This wall parts the bow of a small unmanned boat from its main room, so that one leak can't fill both. 150 a year. Heights are from the ground, widths from the centreline.
- The formed ASA shells' inside runs at this station through about (half width, height): 51, 15; 64, 22; 85, 60; 116, 116; 235, 116; 252, 145; 216, 145; 188, 156; 123, 220; 116, 220; 88, 246.
- The hull is open when the wall goes in. The deck is lowered on later, into a 1 mm bead of sealant that must not be squeezed out. From then on the seam can be reached only from the main room, through the hatch.
- A separate ABS flange, 10 thick and 10 deep, is bonded on the wall's after face along the upper edge, with the same pips and notches.
- Two lengthwise beams locate the wall by tabs 10 wide and 12 high, centred 29 out and 32 up.
- A drain socket with a 20 mm spigot sits on the centreline at 80.
- Leads of 3 and 2.5 mm, and air, must pass well above the waterline.
- Load: either room full of water, 2.3 kPa at the keel.

ABS sheet bonds to the ASA shells and takes a fillet on both sides in the open hull, so a flat 3 mm panel cut to the section is enough there. Taking the full 2.3 kPa over the 230 mm middle panel, the stress is about 0.3 x 0.0023 x (230/3)² = 4 MPa, a tenth of what ABS stands.

Under the deck it isn't: the bow side is shut by then and can't be filleted, and a 3 mm edge alone is too narrow for a bead that the deck is lowered into blind. The flange widens it to 13 mm, and the seam is then filleted from the main room.

The upper edge lies 1 mm below the deck's inside. Four pips, 24 mm long and 0.9 high, stand on it, two on top and two at the sides. They hold the deck off while the sealant sets, and can be filed if the shells don't agree.

Leads and air share two half-round notches, 9 mm wide, in the very top edge. Any lower hole would let water across sooner.

The beams' slots have 0.1 mm of play all round, so the frame locates itself while it is bonded. The drain hole is 20.2 mm.

The model, in FreeCAD:

```python
"""Fore bulkhead. It makes the bow a watertight room, which has its own drain; leads and air pass by two notches at the very top. Both its sides are filleted to the open hull. Lies flat: x runs to port from the centreline, y up from the ground, z forward from the after face."""

import FreeCAD as App
import Part
from FreeCAD import Vector

SIDES = (1, -1)  # port, starboard
BOND = 0.1  # glue line
BEAD = 1  # bond line of polyurethane adhesive sealant, where the sizes of two formed shells add up
DECK_WALL = 2.7
HULL_WALL = 3.0
Z_DECK = 148
Z_SEAM = 223
Z_COAMING = 249
Z_BOTTOM = 12
Z_WING = 113
Z_KEEL, Z_PLATE = Z_BOTTOM + HULL_WALL + BOND, Z_WING + HULL_WALL + BOND  # what is bonded on the keel, and on the wings
BOW_DRAIN_Z = 80
DRAIN_SPIGOT = (20, 14)
FRAME_T = 3
Z_FRAME_TOP, Z_FRAME_STEP, Z_FRAME_SIDE = (z - DECK_WALL - BEAD for z in (Z_COAMING, Z_SEAM, Z_DECK))
FORE_FRAME = [(51, Z_KEEL), (58, 17), (63.5, 22), (85, 60), (116, Z_PLATE), (235, Z_PLATE), (239.5, 119), (251.5, Z_FRAME_SIDE), (216, Z_FRAME_SIDE), (187.5, 155),
              (123, Z_FRAME_STEP), (116, Z_FRAME_STEP), (88, Z_FRAME_TOP)]
PIP_W, PIPS = 24, [(s * x, z) for x, z in ((36, Z_FRAME_TOP), (236, Z_FRAME_SIDE)) for s in SIDES]  # low pips keep the bead from being squeezed out; filed to fit at a dry run
BREATHER_X, BREATHER_D = 74, 9
STRINGER_X = 29
STRINGER_T = 10
STRINGER_TAB = (12, 32)
TAB_PLAY = 0.1
DRAIN_HOLE_D = DRAIN_SPIGOT[0] + 2 * BOND


def block(x, y, width, height):
    """A block as thick as the frame, centred on x, y."""
    return Part.makeBox(width, height, FRAME_T, Vector(x - width / 2, y - height / 2, 0))


def frame_outline(half):
    points = [Vector(x, z, 0) for x, z in half + [(-x, z) for x, z in half[::-1]]]
    return Part.Face(Part.makePolygon(points + points[:1])).extrude(Vector(0, 0, FRAME_T))


def bulkhead(half):
    """The outline with two slots, in which the stringers' tabs locate it."""
    high, z = STRINGER_TAB
    return frame_outline(half).cut([block(side * STRINGER_X, z, STRINGER_T + 2 * TAB_PLAY, high + 2 * TAB_PLAY) for side in SIDES])


def finish_top(frame):
    """The fore frame, with the pips and the two notches of its upper edge."""
    frame = frame.multiFuse([block(x, z, PIP_W, 2 * (BEAD - BOND)) for x, z in PIPS]).removeSplitter()
    return frame.cut([Part.makeCylinder(BREATHER_D / 2, FRAME_T, Vector(side * BREATHER_X, Z_FRAME_TOP, 0)) for side in SIDES])


frame = finish_top(bulkhead(FORE_FRAME))
frame = frame.cut(Part.makeCylinder(DRAIN_HOLE_D / 2, FRAME_T, Vector(0, BOW_DRAIN_Z, 0)))

result = frame
Part.show(result)
```
